- Seals a motor's power connector to the housing, IP67. Datum: the connector's middle.
- Housing: a flat machined seat with a window of about 24.8 x 9.8 mm. The seat is sunk 1 mm, and the wall round it stands 0.2 mm outside the connector's edge.
- Connector: its underside, 28 x 14 mm with 1.5 mm corners, is held 0.8 mm above the seat by a foot at each screw. The feet lie outside the 14 mm width. A body of 23 x 8.5 mm, with 1.2 mm corners, goes down through the window.
- Two M3 screws stand diagonally opposite, 8.5 mm along and 8 mm across from the middle.
- Housing temperature up to about 95 °C; splashed with oil and coolant.
- One a motor, 30,000 a year.

Oil and coolant point to nitrile rubber, though 95 °C is near the top of its range. The part is flat, so a steel-rule die cuts it from sheet.

The connector's feet fix the gap at 0.8 mm. A 1 mm sheet is then squeezed by 20 %, however hard the screws are tightened.

The outside follows the connector's underside. The opening fits the 23 x 8.5 mm body, which locates the gasket while the connector is put in. Sealing counts only where rubber lies on the housing outside the window: 1.6 mm at the ends and 2.1 mm along the sides. The screws bite a little into the long edges, so two 3.4 mm round notches clear them. There the seal is narrowest, at 1.4 mm.

The part in CadQuery (millimetres):

```python
"""Power gasket."""

import cadquery as cq

CLEARANCE = {2.5: 2.9, 3: 3.4, 4: 4.5}
WINDOW_W, WINDOW_L, WINDOW_R = 25, 10, 1.2
POWER_SCREWS = [(side * 8.5, side * 8) for side in (1, -1)]  # across and along the motor, which is along and across the connector, from the connector's middle
GASKET_T = 1
POWER_BASE_W = 28
POWER_BASE_L = 14
POWER_BASE_R = 1.5
POWER_SCREW = (3, 8, 5.6, 2.4, 3)


def on_top(spots):
    return [(across, -along) for across, along in spots]


def rounded_plate(width, length, radius):
    return (
        cq.Workplane("XY")
        .box(width, length, GASKET_T, centered=(True, True, False))
        .edges("|Z")
        .fillet(radius)
    )


POWER_BODY = (WINDOW_W - 2, WINDOW_L - 1.5, WINDOW_R)

screws = (
    cq.Workplane("XY")
    .pushPoints(on_top(POWER_SCREWS))
    .circle(CLEARANCE[POWER_SCREW[0]] / 2)
    .extrude(GASKET_T)
)

gasket = (
    rounded_plate(POWER_BASE_W, POWER_BASE_L, POWER_BASE_R)
    .cut(rounded_plate(*POWER_BODY))
    .cut(screws)
)

result = gasket
```
